To switch a toy handset on, a thumb pushes this piece 2 mm sideways against a detent of about 2 N. Heights are from the deck's outer surface, and x runs along the travel from the middle of the opening. The deck is 2 mm thick and has an opening of 18.7 × 7.6 mm. Below it a slide switch stands on the board, its body's top at −8.9 mm; its 2 × 2 mm lever ends at −4.9 mm and moves from x = −1 to +1. A recess floor with its top at −2.6 mm lies under the opening's right end, from x = 7.35 mm outward. The slider rides on the lever, which stands at x = −1, when the board is brought up from below, and must not be pulled out through the deck. The order is for 100,000 a year.

A plate of 11 × 7 mm fills the opening's width with 0.3 mm at each long side. Wings of 17 × 10 mm lie 0.3 mm under the deck and overlap the opening by 1.2 mm a side, so the piece can't be pulled out. They also close the opening's ends. A 16 mm plate over 12 mm wings would suit the opening of 18.7 mm, but in the right-hand position it would leave a slot of 2.35 mm behind the plate, which lets dirt into the case. So the upper case's designer is asked to shorten the opening to 13.7 mm and to leave out the recess floor, which would be in the wings' way. The wings then reach at least 0.65 mm past each end of the opening throughout the travel.

A 4.7 mm square stem carries a 1.96 mm socket, pressed 3.7 mm onto the lever. It stops 0.3 mm above the switch's body and doesn't rub. On top, a small knob with three ribs stands 3.8 mm above the deck for the thumb.

The piece is moulded in ABS, parted between plate and wings, with pockets that thin the thick places. The pockets end 4.3 mm from the middle, which leaves a wall of 1.2 mm at each end of the plate.

The model, in FreeCAD:

```python
"""Slider."""

import FreeCAD as App
import Part
from FreeCAD import Vector
from math import pi, radians, tan

DRAFT = 1
wall = 2
slider_size = (11, 7)
slider_play = 0.3
slider_wings, wings_top, slider_grip = (17, 10), -wall - slider_play, 0.04  # the wings close the opening's ends throughout the travel
pcb_top = -13.6
slide_size, slide_lever, slide_lever_z = (8.6, 4.4, 4.7), 2, -4.9  # SS-12D07 with a 4 mm lever


def post(d, z0, z1, draft=DRAFT):
    """A round boss or pin, d across at z0, that narrows toward z1."""
    h = abs(z1 - z0)
    return Part.makeCone(d / 2, d / 2 - h * tan(radians(draft)), h, Vector(0, 0, z0), Vector(0, 0, z1 - z0))


def outline(length, width, z, at=(0, 0), r=0):
    """A rectangle at height z, its corners rounded by r."""
    x, y = length / 2 - r, width / 2 - r
    corners = [Vector(at[0] + i * x, at[1] + j * y, z) for i, j in ((1, 1), (-1, 1), (-1, -1), (1, -1))]
    if not r:
        return Part.makePolygon(corners + corners[:1])
    arcs = [Part.ArcOfCircle(Part.Circle(c, Vector(0, 0, 1), r), i * pi / 2, (i + 1) * pi / 2) for i, c in enumerate(corners)]
    edges = []
    for arc, following in zip(arcs, arcs[1:] + arcs[:1]):
        edges += [arc.toShape(), Part.LineSegment(arc.EndPoint, following.StartPoint).toShape()]
    return Part.Wire(edges)


def pad(length, width, z0, z1, at=(0, 0), r=0, lean=DRAFT):
    """An oblong rib, pad or pocket that narrows toward z1."""
    inset = abs(z1 - z0) * tan(radians(lean))
    start = outline(length, width, z0, at, r)
    end = outline(length - 2 * inset, width - 2 * inset, z1, at, r - inset if r else 0)
    return Part.makeLoft([start, end], True, True)


def make_slider():
    """Origin on the deck's level. Its wings are trapped under the deck, and its stem is pressed onto the switch's lever."""
    foot, socket = pcb_top + slide_size[2] + slider_play, slide_lever - slider_grip
    p = pad(*slider_size, wings_top, 0.1, r=1.1)
    p = p.fuse(pad(3.9, 3.6, 0.1, 3.5, r=0.4))
    for x in (-1.3, 0, 1.3):
        p = p.fuse(pad(0.8, 3, 3.5, 3.8, at=(x, 0), lean=10))
    p = p.fuse(pad(*slider_wings, wings_top, wings_top - 1.1, r=0.5))
    for x in (-3.45, 3.45):
        p = p.cut(pad(1.7, 4.6, wings_top - 1.2, -1.1, at=(x, 0), r=0.4))
    p = p.fuse(pad(4.7, 4.7, wings_top, foot)).removeSplitter()
    p = p.cut(pad(socket, socket, slide_lever_z, foot, lean=0))
    p = p.cut(pad(socket + 0.6, socket + 0.6, foot, foot + 0.7, lean=30))
    p = p.cut(post(1.7, slide_lever_z, 1.8))
    return p.removeSplitter()


result = make_slider()
Part.show(result)
```
